The tool axis of a robot's wrist is driven by a slim shaft with a mitre gear at its rear end. Design the part that holds this shaft's bearings, so that shaft, bearings and gear can be put together on the bench and slid in as one.

x runs along the shaft from the point where the mitre gears' axes cross.
- Wrist casting: bore 32 from the gears' room, whose round wall it meets at x = 46 to 49, to x = 82, then a seat at x = 82 in a 52 mm pocket, with four M3 threads on a 42 circle.
- Bearings: sealed, 10 × 22 × 6, at x = 28 to 34 and 81 to 87, tight on the shaft between the gear's back and a 13 mm collar. Thrust acts both ways: the mitre gear pushes forward, and the tool reducer, a strain wave gear, pushes either way.
- The mitre gear's back is at x = 28.
- The tool reducer begins at x = 92.

Speed is up to 2,800 rpm, torque 1.3 Nm at peak, with gear grease at the rear. Make 300 a year.

Both bearings belong in one round part, so their alignment comes from the lathe and not from the casting. It is turned from 6061-T6 bar: the gear's tangential push is about 124 N (1.3 Nm at a mean radius of about 10.5 mm).

The outside is 32 mm less 0.04, to slide into the wrist's bore. Each end has a 22 mm bore, 6 deep, with 5 mm of wall or more round it. Between them the bore narrows to 19 mm over 47 mm. That leaves a 1.5 mm shoulder behind each outer ring, 1 mm of it flat and the rest chamfer, and the two shoulders face opposite ways, so thrust is held in both directions without rings or nuts. The bearings slide in, since they are tight on the shaft. The front one goes in with the shaft; the rear one can't pass the 19 mm bore, so it is then pressed onto the shaft from behind, before the gear.

The 50 mm flange fits the pocket and is 5 thick. M3 heads end at 82 + 5 + 3 = 90, 2 mm before the reducer.

The model, in FreeCAD:

```python
"""J6 sleeve; J6 is the tool axis. z here is the brief's x, from the same origin."""

import math

import FreeCAD as App
import Part
from FreeCAD import Vector

LEAD = 0.5
PLAY = 0.04
CLEARANCE = {3: 3.4, 4: 4.5, 5: 5.5, 6: 6.6, 8: 9, 10: 11, 16: 18}


def polar(radius, angle):
    return radius * math.cos(math.radians(angle)), radius * math.sin(math.radians(angle))


def ring(circle, count, start=0):
    return [polar(circle / 2, start + 360 * k / count) for k in range(count)]


SLEEVE_SEAT_X = 82
SLEEVE_D = 32
J6_SPAN = 47  # between the J6 shaft's bearings
SLEEVE_SCREWS = ring(42, 4, 45)
MITRE_BACK = 28
# steps are (diameter, length) from z upward
OUTSIDE = [(SLEEVE_D - PLAY, 54), (50, 5)]
INSIDE = [(22, 6), (19, J6_SPAN), (22, 6)]


def contour(steps, z, inward=False, edge=LEAD):
    """The (radius, z) line of a row of steps, with each outside corner chamfered."""
    line, way = [], 1 if inward else -1
    for k, (d, length) in enumerate(steps):
        near = [steps[n][0] if 0 <= n < len(steps) else d + 20 * way for n in (k - 1, k + 1)]
        low, high = [min(edge, length / 5) if (other - d) * way > 3 * edge else 0 for other in near]
        if low:
            line.append((d / 2 + way * low, z))
        line += [(d / 2, z + low), (d / 2, z + length - high)]
        if high:
            line.append((d / 2 + way * high, z + length))
        z += length
    return line


# Half section, revolved about the tool axis
section = contour(OUTSIDE, MITRE_BACK) + contour(INSIDE, MITRE_BACK, inward=True)[::-1]
points = [Vector(r, 0, z) for r, z in section]
profile = Part.Face(Part.makePolygon(points + points[:1]))
sleeve = profile.revolve(Vector(0, 0, 0), Vector(0, 0, 1), 360)

# Screw holes through the flange
holes = [Part.makeCylinder(CLEARANCE[3] / 2, 5, Vector(x, y, SLEEVE_SEAT_X)) for x, y in SLEEVE_SCREWS]
result = sleeve.cut(holes)
Part.show(result)
```
